One finger of a hydraulic gripper is driven through two levers, one on each side. Design the lever.

Origin at the gripper's pivot, x sideways, z up. The pivot pin runs in a bush of 28 mm outside diameter. The closing cylinder's trunnion, in a 23 mm bush, is at (-85, 95). The lever lies flat against the finger's cheek and is fixed to it by a 12 mm dowel at (-58, -14) and an M10 bolt at (-52, 16). A link moves past 13.7 mm outside the cheek's face.

The cylinder pushes with 19.6 kN, shared by the two levers. Its line passes 95 mm from the pivot with the gripper shut, and 124 mm with it wide open. It works all day in dust and grit, and things get hit with it. Eight a year.

The worst case is the open gripper: 9.8 kN at 124 mm, or 1.22 kNm per lever. The dowel is 59.7 mm from the pivot, so it passes on 20 kN. Over 12 mm of engagement that presses its hole with about 140 MPa.

A plate of 12.7 mm fits the 13.7 mm of room. Its outline runs straight round three eyes, with radii of 27 mm at the pivot, 18 mm at the trunnion and 15 mm at the dowel. The triangle between them stays solid but for the bolt's hole, so the moment has a short way from trunnion to dowel. Even if only the 54 mm ring round the pivot's bore is counted, bending gives 230 MPa. 42CrMo4 leaves room for blows there, which S355 would not.

The lever is laser-cut. The dowel's hole and the trunnion bush's seat are then reamed, and the pivot's seat is bored. The bolt only clamps, so its hole is a clear 11 mm.

CAD program (OpenSCAD, mm):

```openscad
// Finger lever.

$fn = 96;

T13 = 12.7;
CLEAR = [[4, 4.5], [5, 5.5], [6, 6.6], [8, 9], [10, 11], [12, 13.5], [16, 17.5], [20, 22]];
BUSH_OD = [[20, 23], [25, 28], [30, 34], [35, 39], [50, 55]];
JAW_TAIL = [85, 95];
JAW_PIN = 20;
DOWEL = 12;
FINGER_DOWEL = [-58, -14];
FINGER_BOLT = [-52, 16];
TRUNNION = [-JAW_TAIL[0], JAW_TAIL[1]];

// an outline runs round this centre
module eye(point, r) {
    translate(point) circle(r);
}

module holes(d, points) {
    for (p = points)
        translate(p) circle(d = d);
}

module lever() {
    rotate([90, 0, 0])
        linear_extrude(height = T13, center = true)
            difference() {
                hull() {
                    eye(FINGER_DOWEL, 15);
                    eye([0, 0], 27);
                    eye(TRUNNION, 18);
                }
                holes(lookup(25, BUSH_OD), [[0, 0]]);
                holes(lookup(JAW_PIN, BUSH_OD), [TRUNNION]);
                holes(DOWEL, [FINGER_DOWEL]);
                holes(lookup(10, CLEAR), [FINGER_BOLT]);
            }
}

lever();
```
